Control surfaces on a model glider are light foam, and a pushrod has to turn them. This part is the lever that stands on the surface. The datum is the centre of its foot, on the foam's face.

- The hinge line lies 15.5 mm ahead of the datum, and inside the surface: 2.5 mm from that face on the tail, 4.4 mm on the wings.
- The rod's pin must stand square below the hinge line. The longest lever puts it 15 mm from the face. Users also want two shorter levers, for more travel.
- The rod ends in a clevis with a 1.5 mm pin and a 2.3 mm slot.
- On the foam's other side lies a backplate, 12 x 16 x 1.5 mm, which can be drilled to suit. The foam between is 5 mm thick and must not be crushed.
- Force at the pin: up to 22 N, both ways.
- 40,000 a year, four for each aircraft.

The part combines a thin blade, small holes and fixings, and 40,000 are needed a year, so it is injection moulded. Plain nylon is tough and wears well against a pin.

The blade leans forward from its foot, which brings three 1.7 mm holes under the hinge line, at 9, 12 and 15 mm. It is 2.3 mm thick at the foot and thins by 1° of draft on each side to 1.8 mm at the outer hole, so it turns freely in the clevis. The pin presses there with 22 / (1.5 x 1.8) = 8.1 MPa.

The foot matches the backplate, at 12 x 16 x 1.5 mm. Two 2.2 mm pins pass through the foam and locate the backplate. On the other diagonal stand two bosses, 4.4 mm thick and 5 mm long, each with a 1.7 mm pilot hole. Screws draw the backplate onto the bosses, which stop it before the foam is crushed.

CAD program (FreeCAD, mm):

```python
"""Horn, drawn blade up. Its origin is the centre of the foot, on the face that bears on the foam; z runs away from the foam, and y aft.
The blade leans forward to put its holes at the hinge line's station, y = -15.5.

Two pins locate the backplate, and two screws draw it onto bosses that pass through the foam."""

import FreeCAD as App
import Part
from FreeCAD import Vector
import math

HORN_BASE, HORN_Y, HORN_HOLES, HORN_T, HORN_TAPER, HORN_TIP_R = (12, 16, 1.5), 15.5, (9, 12, 15), 2.3, 1, 2.6  # the clevis is in the outer hole
HORN_PINS, HORN_PIN_D, HORN_BOSS_D, HORN_PILOT, SANDWICH = (7, 11), 2.2, 4.4, 1.7, 5  # two pins and two screw bosses
HORN_SCREWS = [(k * HORN_PINS[0] / 2, k * HORN_PINS[1] / 2) for k in (1, -1)]
PLAY = 0.2  # of a pin in a moulded hole
PIN_D = 1.5


def barrel(d, z, x, y):
    """A round feature between two heights."""
    return Part.makeCylinder(d / 2, max(z) - min(z), Vector(x, y, min(z)))


HORN_CHIN = (-HORN_Y - HORN_TIP_R - 0.2, HORN_HOLES[0] + 1.5 - 3)  # where the blade's front edge turns back to its foot

tip = Vector(0, -HORN_Y, HORN_HOLES[-1])


def on_tip(angle):
    """The point of the tip's circle at an angle from +y towards +z, in radians."""
    return tip + Vector(0, math.cos(angle), math.sin(angle)) * HORN_TIP_R


# The back edge runs towards the tip's point at 55 degrees, and meets the circle just before it
heel = Vector(0, HORN_BASE[1] / 2 - 1, HORN_BASE[2])
aim = math.radians(55)
back = on_tip(aim) - heel
meet = 2 * (math.atan2(back.z, back.y) - math.pi / 2) - aim

start, front = on_tip(meet), on_tip(math.pi)
arc = Part.Arc(start, on_tip((meet + math.pi) / 2), front).toShape()
edges = Part.makePolygon([front, Vector(0, *HORN_CHIN), Vector(0, -HORN_BASE[1] / 2, 0), heel, start]).Edges
blade = Part.Face(Part.Wire([arc] + edges)).extrude(Vector(2 * HORN_T, 0, 0))
blade.translate(Vector(-HORN_T, 0, 0))
for z in HORN_HOLES:
    blade = blade.cut(Part.makeCylinder((PIN_D + PLAY) / 2, 2 * HORN_T, Vector(-HORN_T, -HORN_Y, z), Vector(1, 0, 0)))

low = HORN_T / 2
high = low - 20 * math.tan(math.radians(HORN_TAPER))
taper = Part.Face(Part.makePolygon([
    Vector(-low, -25, 0), Vector(low, -25, 0), Vector(high, -25, 20), Vector(-high, -25, 20), Vector(-low, -25, 0),
])).extrude(Vector(0, 50, 0))
blade = blade.common(taper)

base = Part.makeBox(*HORN_BASE, Vector(-HORN_BASE[0] / 2, -HORN_BASE[1] / 2, 0))
base = base.makeFillet(1, [e for e in base.Edges if abs(e.CenterOfMass.z - HORN_BASE[2] / 2) < 0.01])

horn = base.fuse(blade)
for x, y in HORN_SCREWS:
    pin = barrel(HORN_PIN_D, (-SANDWICH - HORN_BASE[2], 0), -x, y)
    boss = Part.makeCone(HORN_BOSS_D / 2 - 0.05, HORN_BOSS_D / 2, SANDWICH, Vector(x, y, -SANDWICH))
    horn = horn.multiFuse([pin, boss])
    horn = horn.cut(barrel(HORN_PILOT, (-SANDWICH, HORN_BASE[2]), x, y))
horn = horn.removeSplitter()
horn = horn.makeChamfer(0.3, [e for e in horn.Edges if e.CenterOfMass.z < -SANDWICH - HORN_BASE[2] + 0.01])

result = horn
Part.show(result)
```
